- The left side strut, as seen from the front, of a toy monkey's head. It holds up the tray with the solar panel, and is in full view from outside.
- Stands on a cross bar. Datum: the bar's top face, midway between two 4 mm sockets that lie 7.7 mm apart, front to back, and run right through the bar's 4.5 mm.
- The tray has two ribbed 4 mm pegs, 4.4 mm long, pointing outward. They start from a plane 2.5 mm inboard of the sockets' line. One is 20.5 mm behind the datum and 25.3 mm up, the other 27.9 mm behind and 27.5 mm up.
- The whole head weighs 35 g. The real load is assembly: about 35 N on each peg, by hand.
- Spare 4 mm holes are welcome, for other models.
- One per toy, 100,000 a year.

The tray's pegs sit well behind the foot and on a 16° slope, so the strut is a bent beam: a foot, a leg leaning back, and a top that follows the slope. It is moulded in ABS and 5 mm thick, enough to swallow the tray's 4.4 mm pegs.

The foot is 14.6 mm long, to take two pegs 7.7 mm apart; a single one would let the strut rock. They stand in the middle of the thickness, under a solid strip 3 mm high that takes the push of pressing them in. Crush ribs hold them without glue.

The hollow side faces the tray, so the outside shows a smooth face. Inside are a 1.1 mm rim, a 1.5 mm floor and a boss round each hole. The top limb runs on by one pitch to a third hole, and the foot has two more, all free for other models.

The part in CadQuery (millimetres):

```python
"""Left head arm. X runs to the back, Y up and Z in toward the tray; the brief's datum lies at (0, -2, -2.5)."""

from math import atan2, cos, degrees, dist, hypot, radians, sin, sqrt
import cadquery as cq

HOLE, BOSS, PITCH = 4.0, 6.4, 7.7
BEAM_W, BEAM_T, RIM, WALL = 7.5, 5.0, 1.1, 1.5
DRAFT = 1.0
LEAD = 0.3
PEG_L = 4.4
CRUSH = 0.16
PIN_PLAY = 0.1  # how much narrower a peg's core is than its hole
SHAFT = (0, 0)
HEAD_PITCH = 16
BAR_FOOT = -2.0
FOOT_PEGS = (-PITCH / 2, PITCH / 2)
TRAY_AT = (8, 23.4)
TRAY_PARTING = -3.5
SIDE_PEGS = (19.7, 19.7 - PITCH)
FOOT_X, FOOT_R = 7.3, 3.0  # half width of the foot and its upper corner radius


def polar(origin, radius, angle):
    return origin[0] + radius * cos(radians(angle)), origin[1] + radius * sin(radians(angle))


def heading(a, b):
    return degrees(atan2(b[1] - a[1], b[0] - a[0]))


def turned(point, angle, origin=(0, 0)):
    return polar(origin, hypot(*point), heading((0, 0), point) + angle)


def pitched(y, z):
    """A point of the tray's side, seen from the cross bar."""
    return turned((y, z), HEAD_PITCH, TRAY_AT)


def slot(a, b, width):
    """The upper half of a drafted bar, standing on the parting plane."""
    middle = ((a[0] + b[0]) / 2, (a[1] + b[1]) / 2, -BEAM_T / 2)
    return (
        cq.Workplane("XY", origin=middle)
        .slot2D(dist(a, b) + width, width, heading(a, b))
        .extrude(BEAM_T / 2, taper=DRAFT)
    )


def ribbed_peg(start, hole=HOLE, length=PEG_L, sunk=0.0):
    """A peg that a hand presses in with some 35 N: its eight-sided core is clear of the hole even at the moulding's limits, and only four ribs crush"""
    crest, core = (hole + CRUSH) / 2, (hole - PIN_PLAY) / 2
    root = cq.Workplane("XZ", origin=(start[0], start[1] + sunk, start[2]))
    octagon = [polar(SHAFT, core, 22.5 + 45 * k) for k in range(8)]
    ribs = [polar(SHAFT, crest, 90 * k) for k in range(4)]
    ribbed = root.polyline(octagon).close().extrude(length + sunk)
    ribbed = ribbed.union(
        cq.Workplane("XZ", origin=(start[0], start[1] + sunk, start[2]))
        .polyline(ribs)
        .close()
        .extrude(length + sunk)
    )
    envelope = (
        cq.Workplane("XY", origin=start)
        .polyline([
            (0, sunk),
            (crest + 0.1, sunk),
            (crest + 0.1, 3 * LEAD - length),
            (0.9 * core - LEAD / 2, -length),
            (0, -length),
        ])
        .close()
        .revolve(360, (0, 0, 0), (0, 1, 0))
    )
    return ribbed.intersect(envelope)


side_holes = [pitched(y, TRAY_PARTING) for y in (*SIDE_PEGS, SIDE_PEGS[1] - PITCH)]
knee = pitched(-14.2, -16)
holes = side_holes + [(y, knee[1]) for y in FOOT_PEGS]
bend = side_holes[2]
lean = heading(knee, bend)
foot_top = knee[1] + 3.5

# The body is drafted both ways from its parting plane.
foot = (
    cq.Sketch()
    .polygon([
        (-FOOT_X, BAR_FOOT),
        (FOOT_X, BAR_FOOT),
        (FOOT_X, foot_top),
        (-FOOT_X, foot_top),
        (-FOOT_X, BAR_FOOT),
    ])
    .vertices("<Y")
    .fillet(0.8)
    .reset()
    .vertices(">Y")
    .fillet(FOOT_R)
    .reset()
)
half = (
    slot(side_holes[0], bend, BEAM_W)
    .union(slot(bend, knee, BEAM_W))
    .union(
        cq.Workplane("XY", origin=(0, 0, -BEAM_T / 2))
        .placeSketch(foot)
        .extrude(BEAM_T / 2, taper=DRAFT)
    )
)
body = half.union(half.mirror("XY", (0, 0, -BEAM_T / 2)))

# A kit beam: flat on one side, on the other a rim and a boss round each hole.
depth = BEAM_T - WALL
inner = BEAM_W / 2 - RIM
bosses = cq.Workplane("XY").pushPoints(holes).circle(BOSS / 2).extrude(-depth, taper=-DRAFT)

row = (
    cq.Workplane("XY", origin=(*side_holes[1], 0))
    .transformed(rotate=(0, 0, HEAD_PITCH))
    .rect(2 * PITCH, 2 * inner)
    .extrude(-depth, taper=DRAFT)
)

# The crotch is where the leg's rear edge leaves the foot's round corner; the rim bends round it.
edge = polar(knee, BEAM_W / 2, lean - 90)
corner = (FOOT_X - FOOT_R, foot_top - FOOT_R)
reach, swing = dist(edge, corner), radians(heading(edge, corner) - lean)
crotch = polar(edge, reach * cos(swing) + sqrt(FOOT_R**2 - (reach * sin(swing)) ** 2), lean)
rim_start = polar(crotch, RIM, lean + 150)

# The other corners of this pocket end inside the bosses.
leg = (
    cq.Workplane("XY")
    .moveTo(FOOT_PEGS[0], BAR_FOOT + 3)
    .lineTo(FOOT_PEGS[1], BAR_FOOT + 3)
    .lineTo(*polar(rim_start, 1.5, lean - 120))
    .lineTo(*rim_start)
    .threePointArc(polar(crotch, RIM, lean + 120), polar(crotch, RIM, lean + 90))
    .lineTo(*polar(bend, inner, lean - 90))
    .lineTo(*polar(bend, inner, lean + 90))
    .lineTo(*polar(knee, inner, lean + 90))
    .close()
    .extrude(-depth, taper=DRAFT)
)

body = body.cut(row.cut(bosses)).cut(leg.cut(bosses))
body = body.cut(cq.Workplane("XY").pushPoints(holes).circle(HOLE / 2).extrude(-BEAM_T))

for y in FOOT_PEGS:
    body = body.union(ribbed_peg((y, BAR_FOOT, -BEAM_T / 2), sunk=0.3))

result = body
```
